This wheel drives the input of a hollow reducer that turns a robot on its base. Its pinion has 35 teeth of module 2 at 20°, runs at up to 4,500 rpm with 25 N m at the peak, and lies 165 mm from the reducer's axis. Measured from the end face of the reducer's hub, away from the reducer, the pinion's teeth reach from -5 to +19 mm. The hub is Ø84 with six M6 threads on a 70 mm circle. A fixed tube of Ø50 passes through the middle. The room is Ø276, from -8 to +21 mm, and holds oil. Play in the mesh shows up at the gun, so keep it near 0.2 mm. Yearly need: 400.

The centre distance fixes the teeth: 2 x 165 / 2 - 35 = 130, which makes the wheel Ø264 over its tips. The tooth force is light, 25 / 0.035 = 714 N. What counts is 16.5 m/s at the pitch line and little play. The wheel is therefore hobbed from 16MnCr5, case-hardened, and then ground in the recess that centres it and on the flanks. Each tooth is thinned by 0.09 mm, for 0.18 mm in the mesh with a like pinion.

The face is 20 mm wide and lies inside the pinion's 24. A recess of Ø84 x 3 mm centres the wheel on the hub. The 8 mm web behind it has six 6.6 mm holes and a Ø54 bore, 2 mm clear of the tube. The far side is hollowed 9 mm deep to Ø230. That saves weight and sinks the 6 mm screw heads, and it leaves a rim of 12.5 mm under the teeth.

The part in CadQuery (millimetres):

```python
"""A1 gear. The end face of the reducer's hub, from which the brief measures, lies at z = 3; z points away from the reducer."""

import math
import cadquery as cq


def polar(r, angle):
    return r * math.cos(math.radians(angle)), r * math.sin(math.radians(angle))


CLEAR = {6: 6.6}
BACKLASH = {2: 0.09}
BORE, HUB = 54, 84
HUB_SCREWS = (6, 70, 6)  # thread, bolt circle, count
HUB_IN, WEB_T, GEAR_W = 3, 8, 20
RIM_BORE = 230
EDGE = 0.5


def tip(module, teeth):
    return module * (teeth + 2)


def half_tooth(module, teeth, r):
    """Half the angle of a 20 degree involute tooth at radius r, less backlash."""
    base = module * teeth / 2 * math.cos(math.radians(20))
    involute = lambda a: math.tan(a) - a
    return math.degrees((math.pi / 2 - BACKLASH[module] / module) / teeth + involute(math.radians(20)) - involute(math.acos(min(base / r, 1))))


m, z = 2, 130
root, top = m * (z / 2 - 1.25), m * (z / 2 + 1.1)
foot = max(m * z / 2 * math.cos(math.radians(20)), root + 0.3 * m)
flank = [(r, 180 / z - half_tooth(m, z, r)) for r in (foot, (foot + top) / 2, top)]

# The turned blank, with chamfered edges
outside, web = tip(m, z) / 2, HUB_IN + WEB_T
blank = (
    cq.Workplane("XZ")
    .polyline([
        (outside - EDGE, 0),
        (outside, EDGE),
        (outside, GEAR_W - EDGE),
        (outside - EDGE, GEAR_W),
        (RIM_BORE / 2 + EDGE, GEAR_W),
        (RIM_BORE / 2, GEAR_W - EDGE),
        (RIM_BORE / 2, web),
        (BORE / 2 + EDGE, web),
        (BORE / 2, web - EDGE),
        (BORE / 2, HUB_IN + EDGE),
        (BORE / 2 + EDGE, HUB_IN),
        (HUB / 2, HUB_IN),
        (HUB / 2, EDGE),
        (HUB / 2 + EDGE, 0),
    ])
    .close()
    .revolve(360, (0, 0, 0), (0, 1, 0))
)

# Screw holes through the web
thread, pcd, count = HUB_SCREWS
web_holes = (
    cq.Workplane("XY", origin=(0, 0, HUB_IN - 1))
    .polarArray(pcd / 2, 180 / count, 360, count)
    .circle(CLEAR[thread] / 2)
    .extrude(WEB_T + 2)
)

# The gaps between the teeth
left, right = ([polar(r, side * a) for r, a in flank] for side in (1, -1))
floor = flank[0][1] - math.degrees(0.15 * m / root)
gap = (
    cq.Workplane("XY")
    .moveTo(*left[0])
    .threePointArc(left[1], left[2])
    .lineTo(*right[2])
    .threePointArc(right[1], right[0])
    .lineTo(*polar(root, -floor))
    .lineTo(*polar(root, floor))
    .close()
    .extrude(GEAR_W)
    .val()
)
gaps = cq.Workplane("XY").polarArray(0, 180 / z, 360, z).eachpoint(lambda loc: gap.moved(loc))

result = blank.cut(web_holes).cut(gaps)
```
